Rigid conductor for the front phase of a 12 kV, 630 A breaker. It joins the fixed stem of a vacuum interrupter to the tail of a bushing, inside a dry tank.

Datum: centre of the stem's end face, which looks down. x points to the bushing, z up.
- Stem: 25 mm across, M12 thread on its axis.
- Bushing pad: 40 mm across, M12 thread, face centre at x = 139, y = 0, z = 276 mm. It looks down too, but the bushing leans 10° sideways, its top toward -y.
- The interrupter's insulating housing ends at x = 54 mm. Beside the stem, screws leave 42 mm of width.
- Current: 630 A continuous, 20 kA for 4 s, 50 kA peak. The interrupter carries the same current the opposite way along the datum axis.
- The joints must stay low in resistance.

Yearly need: 2,000.

Between two fixed joints a solid bar is enough. It is cut from 8 mm copper, 40 mm wide, bent flatwise and drilled at both ends in one jig. It is then tinned for the joints.

The section of 320 mm² carries 630 A at 2 A/mm². In a 20 kA fault it warms by about 62.5² x 1.72×10⁻⁵ x 4 / 0.00345 = 78 K in 4 s, and somewhat more as its resistance rises.

The bar is a Z with its riser at x = 102 mm, 48 mm clear of the housing. The bushing's 10° lean is taken by skewing the upper bend line, so the riser stays flat and needs no twist. Both bends have 10 mm inside radius. The ends are round, which avoids live corners, and have 13.5 mm holes for M12.

A 50 kA peak pushes the riser outward with up to 2×10⁻⁷ x 50,000² / 0.106 = 4,700 N/m. That the bar keeps its shape is to be tested.

CAD program (FreeCAD, mm):

```python
"""Front bar. The origin is on the stem's axis in the bar's underside, 8 mm below the brief's datum."""

from math import cos, radians, sin

import FreeCAD as App
import Part
from FreeCAD import Vector

CLEARANCE = {3: 3.4, 4: 4.5, 5: 5.5, 6: 6.6, 8: 9, 10: 11, 12: 13.5, 16: 17}
ROW_X, SPLAY, OUTER_SEAT_Z = 139, 10, 693.5
POLE_PITCH, TAIL = 145, 300
SEAT_Y = POLE_PITCH + TAIL * sin(radians(SPLAY))
SHELF_Z = 140
BAR_W, BAR_T, LEG_X, LINK_BEND = 40, 8, 102, 10
STEM_BOTTOM = -18
BAR_Z = SHELF_Z + STEM_BOTTOM - BAR_T

thickness = BAR_T
half, leg = BAR_W / 2, LINK_BEND + thickness + 2


def bent_end(length):
    """A round lug with its hole at the origin, and a strip along +x that bends up at the given length."""
    outer = LINK_BEND + thickness
    x = length - outer

    def on_bend(radius):
        return Vector(x + radius * sin(radians(45)), -half, outer - radius * cos(radians(45)))

    p1 = Vector(0, -half, 0)
    p2 = Vector(x, -half, 0)
    p3 = Vector(length, -half, outer)
    p4 = Vector(length, -half, leg)
    p5 = Vector(length - thickness, -half, leg)
    p6 = Vector(length - thickness, -half, outer)
    p7 = Vector(x, -half, thickness)
    p8 = Vector(0, -half, thickness)
    section = Part.Wire([
        Part.LineSegment(p1, p2).toShape(),
        Part.Arc(p2, on_bend(outer), p3).toShape(),
        Part.LineSegment(p3, p4).toShape(),
        Part.LineSegment(p4, p5).toShape(),
        Part.LineSegment(p5, p6).toShape(),
        Part.Arc(p6, on_bend(LINK_BEND), p7).toShape(),
        Part.LineSegment(p7, p8).toShape(),
        Part.LineSegment(p8, p1).toShape(),
    ])
    strip = Part.Face(section).extrude(Vector(0, BAR_W, 0))

    lug = Part.makeCylinder(half, thickness, Vector(0, 0, 0), Vector(0, 0, 1), 180)
    lug.rotate(Vector(0, 0, 0), Vector(0, 0, 1), 90)
    hole = Part.makeCylinder(CLEARANCE[12] / 2, thickness + 2, Vector(0, 0, -1))
    return strip.fuse(lug).cut(hole)


# Where the bushing's axis leaves the tank's lid, in the whole breaker's coordinates, but at x = 0.
seat = App.Placement(Vector(0, -SEAT_Y, OUTER_SEAT_Z), App.Rotation(Vector(1, 0, 0), SPLAY))
# The plane of the bushing pad's face, seen from this program's origin. The pad's centre lies ROW_X along its x.
upper = (App.Placement(Vector(0, POLE_PITCH, -BAR_Z), App.Rotation())
         * seat
         * App.Placement(Vector(0, 0, -TAIL), App.Rotation()))

top_place = upper * App.Placement(Vector(ROW_X, 0, 0), App.Rotation(Vector(0, 1, 0), 180))
top = bent_end(ROW_X - LEG_X).transformed(top_place.toMatrix())
bottom = bent_end(LEG_X + thickness)

ends = [upper.multVec(Vector(LEG_X, y, -leg)) for y in (half, -half)]
corners = [Vector(LEG_X, -half, leg), Vector(LEG_X, half, leg), *ends]
web = Part.Face(Part.makePolygon(corners + corners[:1])).extrude(Vector(thickness, 0, 0))

result = web.multiFuse([top, bottom]).removeSplitter()
Part.show(result)
```
